The oil cylinder of a model car's shock absorber, 1,000 a year. With its open mouth as datum, a gland screws on over the mouth with an M7 x 0.5 thread whose full turns begin 1.1 mm down. It presses a guide with a 4.4 mm flange and an O-ring, 4.5 mm bore and 0.8 mm cord, onto the mouth's face. A 3.7 mm piston slides inside; the rod's tail stands 2.8 mm down at full length and 10.8 mm down after the 8 mm stroke. A foam plug 4.2 mm long sits below it. The foot screws into an M3 rod end with 4.5 mm of thread, whose face lies 16.33 mm down. Pull and push reach 123 N. The cylinder passes through a swinging arm, so it should be slim below the gland. It is in plain view.

A smooth bore, an outside thread and a stud on one axis suit turning. 6061-T6 aluminium is light and polishes well.

The bore is reamed to 3.8 mm, which leaves the 3.7 mm piston 0.05 mm all round. Drilling goes 15.33 mm deep, measured at the drill's tip, and a flat-ended 3.6 mm drill then squares the bottom at that depth, which leaves a 1 mm floor. An ordinary 118° point is 1.08 mm long and would reach into the stud if its full diameter went as deep. Reaming stops 0.5 mm sooner. The foam then begins 11.13 mm down, 0.33 mm below the rod's lowest point.

The mouth starts with a plain nose, 6.3 mm across and 1.3 mm long, which passes the part of the gland where the thread runs out. Its face carries the O-ring. Behind it come 2.5 mm of M7 x 0.5, then a slim tube of 5.4 mm with a 0.8 mm wall.

The foot is an M3 stud 4 mm long, with a relief so that the rod end seats squarely. The relief is 2.3 mm across and the weakest section: 123 N / 4.15 mm² = 30 MPa, far below the alloy's yield.

The part in FreeCAD (millimetres):

```python
"""Shock body. Origin on its mouth."""

import math
import FreeCAD as App
import Part
from FreeCAD import Vector

SHOCK_TOP = (42.5, 59.5)
SHOCK_FOOT = (56.5, 9.7)
SHOCK_LENGTH = math.dist(SHOCK_TOP, SHOCK_FOOT)
PITCH = {1.4: 0.3, 2: 0.4, 2.5: 0.45, 3: 0.5, 7: 0.5, 8: 0.5}
RELIEF = {2.5: (1.9, 0.9), 3: (2.3, 0.9)}  # diameter and width of a thread relief
SHORT_SHANK = 7.5
COLLAR_THICK = 2.5
SPRING_FITTED = 18.5
STUD_LENGTH = 4  # into the rod ends
BODY_D = 5.4
BODY_THREAD_D, BODY_THREAD, BODY_NOSE_D, BODY_NOSE = 7, 2.5, 6.3, 1.3  # the plain nose passes the tap's run-out in the gland
BODY_BORE, BODY_DRILL_D, BODY_FLOOR, REAMER_SHORT = 3.8, 3.6, 1, 0.5
GLAND_RISE = 5
GLAND_LIP = 1
SEAL_ROOM = 1.2
GUIDE_THICK = 1
SPRING_TOP = SHORT_SHANK + COLLAR_THICK
SPRING_FOOT = SPRING_TOP + SPRING_FITTED
GLAND_TOP = SPRING_FOOT - GLAND_RISE
GUIDE_TOP = GLAND_TOP + GLAND_LIP + 2 * SEAL_ROOM
BODY_TOP = GUIDE_TOP + GUIDE_THICK
BODY_HEAD = BODY_NOSE + BODY_THREAD
BODY_LENGTH = round(SHOCK_LENGTH - SHORT_SHANK - BODY_TOP, 2)
BODY_DRILLED = BODY_LENGTH - BODY_FLOOR
BODY_REAMED = BODY_DRILLED - REAMER_SHORT


def turned(corners):
    """The half section (radius, z) of a turned piece."""
    points = [Vector(r, 0, z) for r, z in corners]
    return Part.Face(Part.makePolygon(points + points[:1]))


def threaded_end(thread, root, length):
    """The corners of a threaded end with its relief and chamfer, from the shoulder at z = root; length has a sign."""
    (relief, width), way, chamfer = RELIEF[thread], math.copysign(1, length), 0.8 * PITCH[thread]
    return [(relief / 2, root), (relief / 2, root + way * width), (thread / 2, root + way * width), (thread / 2, root + length - way * chamfer), (thread / 2 - chamfer, root + length), (0, root + length)]


BODY_MOUTH = [(0, 0), (BODY_NOSE_D / 2 - 0.1, 0), (BODY_NOSE_D / 2, -0.1), (BODY_NOSE_D / 2, -BODY_NOSE), (BODY_THREAD_D / 2, (BODY_NOSE_D - BODY_THREAD_D) / 2 - BODY_NOSE), (BODY_THREAD_D / 2, -BODY_HEAD)]
BODY_TUBE = [(BODY_D / 2, (BODY_D - BODY_THREAD_D) / 2 - BODY_HEAD), (BODY_D / 2, -BODY_LENGTH), *threaded_end(3, -BODY_LENGTH, -STUD_LENGTH)]

body = turned([*BODY_MOUTH, *BODY_TUBE]).revolve(Vector(0, 0, 0), Vector(0, 0, 1), 360)
body = body.cut(Part.makeCylinder(BODY_BORE / 2, BODY_REAMED, Vector(0, 0, -BODY_REAMED)))
body = body.cut(Part.makeCylinder(BODY_DRILL_D / 2, BODY_DRILLED, Vector(0, 0, -BODY_DRILLED)))

result = body
Part.show(result)
```
